A robot's forearm has a service hatch for its wiring, and this plate closes it so that the arm's outline continues unbroken. The forearm is a straight cone about its axis, with an outside radius of 34.5 mm at the axis of the wrist joint J5, the datum, and 56.5 mm at 390.5 mm above it; the hatch is cut from 205 to 305 mm, down to a flat seat 27 mm from the axis, with 5 mm corner radii between seat and end walls. Four M3 threads, 7 mm deep, lie in the seat at heights of 230 mm, 32 mm either side of the middle, and 280 mm, 35 mm either side. Expect knocks and a push of 100 N from people nearby, indoors, and a need of 800 a year.

The outside has to repeat a piece of the cone, which a mould does at no extra cost per part; PC-ABS withstands the knocks. The plate is the cone cut off at the seat: about 22 mm deep in the middle and 75 to 88 mm wide, growing with the forearm.

It is 99.4 mm long at the seat, so 0.3 mm is free at each end, and its ends lean 1° for release from the mould. Their lower corners are rounded to follow the 5 mm radii in the hatch.

The shell is 2.5 mm thick and hollow underneath, which keeps it even in cooling. At each screw a recess, 11 mm wide and open to the side, brings a 2.5 mm floor down onto the seat, so the screws clamp flat plastic and their heads lie inside the outline. Walls round the recesses are 2 mm, with 1.25 mm inside radii, against sink marks.

The part in CadQuery (millimetres):

```python
"""Forearm plate. The origin lies on the hatch's seat, 255 mm above the datum and 27 mm from the forearm's axis; x points up the forearm, and z outward."""

import cadquery as cq

FOREARM = 500
SEAM = 2.5  # gap between two links
DRAFT = 1.5
CLEAR = {3: 3.4}
J4_REACH = 107
SHELL = 2.5  # wall of the mouldings
SHELL_CORNER = SHELL / 2  # radius of their inside corners
RECESS_WALL = 2  # round a screw's recess: thinner, so that the shell doesn't sink over it
FOREARM_TUBE = (34.5, 56.5)  # radii at J5 and at the J4 seam
FOREARM_TOP = FOREARM - J4_REACH - SEAM
HATCH = (-27, 0, 255)
HATCH_LENGTH = 100
HATCH_CORNER = 5
HATCH_SCREWS = [(along, side * across) for along, across in ((-25, 32), (25, 35)) for side in (1, -1)]


def arm_tube(radii, length, wall=0):
    axis, start = HATCH[0], -HATCH[2]
    end = start + length
    return (
        cq.Workplane("XZ")
        .polyline([(start, axis), (start, axis - radii[0] + wall), (end, axis - radii[1] + wall), (end, axis)])
        .close()
        .revolve(360, (start, axis), (end, axis))
    )


def hatch_cut(length):
    return cq.Workplane("XY").box(length, 120, 40, centered=(True, True, False)).edges("|Y").fillet(HATCH_CORNER)


def hatch_notches(half_width, start, height):
    return (
        cq.Workplane("XY", origin=(0, 0, start))
        .pushPoints([(x, y + (10 if y > 0 else -10)) for x, y in HATCH_SCREWS])
        .slot2D(20 + 2 * half_width, 2 * half_width, 90)
        .extrude(height, taper=-DRAFT)
    )


def hatch_body(wall):
    return (
        cq.Workplane("XY")
        .rect(HATCH_LENGTH - 0.6 - 2 * wall, 120)
        .extrude(30, taper=1)
        .intersect(arm_tube(FOREARM_TUBE, FOREARM_TOP, wall))
    )


recess_pins = hatch_notches(5.5, SHELL, 30).faces("<Z").edges().fillet(SHELL_CORNER)
screw_holes = cq.Workplane("XY").pushPoints(HATCH_SCREWS).circle(CLEAR[3] / 2).extrude(SHELL)
outer = hatch_body(0).cut(recess_pins).cut(screw_holes).intersect(hatch_cut(HATCH_LENGTH - 0.4))

room = (
    hatch_body(SHELL)
    .edges()
    .filter(lambda edge: edge.Center().z > 0.01 and abs(edge.Center().x) > HATCH_LENGTH / 4)
    .fillet(SHELL_CORNER)
)

# Cut from a moulding's room, they leave the walls round the recesses, which run into the shell with a radius.
room = (
    room.cut(hatch_notches(5.5 + RECESS_WALL, -2, 32))
    .edges()
    .filter(lambda edge: edge.geomType() != "LINE" and edge.Center().z > 0.01 and abs(edge.Center().x) < 0.4 * HATCH_LENGTH)
    .fillet(SHELL_CORNER)
)

result = outer.cut(room)
```
